Current for a finger motor crosses the knuckle from a sprung ball to a curved metal track. This part carries one track beside the joint. Datum: knuckle axis and the digit's middle plane; y toward the back of the hand, z toward the fingertip.

- Track: 0.2 thick, 1.6 wide, radius 6.4, from 10° to 110° above +y. Its back lies 5.85 from the middle plane. It is soldered on and carries 1.15 A.
- A cover's inner face stands 7.0 from the middle plane.
- A turning barrel of radius 2.2 sticks out along the axis to 6.6.
- A fixed metal foot fills the space from z = -2.5 down to -4.3, as far back as y = 6.2. Under it the base is cut away down to its shelf, from y = 5.85 back.
- The base offers a shelf at z = -6.8, and a wall 5.85 from the middle plane with an M1.6 thread at y 7.5, z -5.2.
- The finger sweeps everything beyond radius 10 above z = -1.5.
- One lead must be attached.
- Each digit has one on either side: 3,000 a year.

The track must be insulated from base and foot and also be soldered, so the carrier is a routed circuit board in FR4.

Between the track's back and the cover there is 1.15 mm. A 0.8 mm board leaves 0.35 mm, enough for a wafer screw head of 0.3.

The board is an arch with a leg. The arch runs from radius 2.8 to 7.9: that clears the barrel by 0.6 and leaves 0.7 outside the track. The leg passes 0.15 behind the metal foot and stands on the shelf, so that the single screw, in a 1.7 mm hole, need not stop the board from turning by itself.

A 0.6 mm eye at y 8.2, z -2.2 takes the lead, away from the track. The outline is the same for both sides of a digit. With a land for the track on each face, one board serves left and right, and the whole 3,000 are one order.

CAD program (CadQuery, mm):

```python
"""Track board. It has a land for the track on each face, so that one board serves both sides.

Drawn flat, from the knuckle axis: x here is the brief's y, y is its z, and z runs through the board's thickness.
"""

import math
import cadquery as cq

FRONT = -3.6
BASE_TOP = -4.3
LEDGE = -6.8
FOOT_TOP = -2.5
FOOT_BACK = 6.2
CARD_T = 0.8
CARD_RING = (2.8, 7.9)
CARD_LEG = (5.9, 9.6)
CARD_SCREW = (7.5, -5.2)
CARD_HOLE = 1.7
CARD_EYE = (8.2, -2.2)
CARD_EYE_D = 0.6


def polar(r, angle):
    return r * math.cos(math.radians(angle)), r * math.sin(math.radians(angle))


def card_outline():
    """An arch over the knuckle's barrel, and a leg that passes behind the fixed metal foot."""
    (inner, outer), (toe, heel), front, shin = CARD_RING, CARD_LEG, FRONT + 0.1, FOOT_BACK + 0.15
    top = (front, math.sqrt(outer ** 2 - front ** 2))
    return (
        cq.Workplane("XY")
        .moveTo(*top)
        .lineTo(front, inner + 0.6)
        .lineTo(*polar(inner, 120))
        .threePointArc(polar(inner, 60), (inner, 0))
        .lineTo(shin, FOOT_TOP + 0.3)
        .lineTo(shin, BASE_TOP - 0.1)
        .lineTo(toe, BASE_TOP - 0.6)
        .lineTo(toe, LEDGE)
        .lineTo(heel, LEDGE)
        .lineTo(heel, -1.2)
        .lineTo(*polar(outer, 30))
        .threePointArc(polar(outer, 70), top)
        .close()
    )


card = (
    card_outline()
    .moveTo(*CARD_SCREW).circle(CARD_HOLE / 2)
    .moveTo(*CARD_EYE).circle(CARD_EYE_D / 2)
    .extrude(CARD_T)
)

result = card
```
